A figure's chest cover is an ABS shell that has to be tied to a steel shoulder beam behind it. Design the piece that fills the distance; there is one at each shoulder, so 300 a year.

The datum is the beam's front face, on the axis of an M6 screw that comes through the beam from behind and stands 17 out of that face. The shell's inner face is about 34 ahead on this axis, and is tilted by 9° to the beam. Formed shells scatter, so expect that distance to change by up to half a millimetre either way.

The screw pulls the piece against the beam and must hold in it through repeated removal of the cover. It bears only the cover's weight, under 30 N, and knocks. Nothing may show on the outside of the chest.

A plain stud does it: square on the beam, glued to the shell at the other end, with a thread for the screw. I make it of ABS, like the shell, so one adhesive suits both faces and nothing has to pierce the visible skin.

It is 18 round bar, sawn square at one end and at 9° at the other, to lie parallel to the shell. On its axis it is 33.3 long. That leaves a bond line of somewhat under a millimetre, which a gap-filling adhesive takes up together with the shell's scatter.

The M6 thread is 20 deep, so the screw's 17 doesn't bottom. Engagement of almost three diameters spreads the pull in a soft plastic, and 6 of wall remains round the thread. Saw, drill and tap need no tool of their own.

The part in CadQuery (millimetres):

```python
"""Front boss."""

import cadquery as cq

BOSS_D = 18
BOSS_L = 33.3
BOSS_MITRE = 9
BOSS_THREAD = 20


def shoulder_boss():
    """It stands on the beam; its mitred end is bonded into the shell, with the frame as the jig."""
    waste = (
        cq.Workplane("XY")
        .box(2 * BOSS_D, 2 * BOSS_D, 2 * BOSS_L, centered=(True, True, False))
        .rotate((0, 0, 0), (1, 0, 0), BOSS_MITRE)
        .translate((0, 0, BOSS_L))
    )
    return cq.Workplane("XY").circle(BOSS_D / 2).extrude(2 * BOSS_L).cut(waste)


result = shoulder_boss().cut(cq.Workplane("XY").circle(3).extrude(BOSS_THREAD))
```
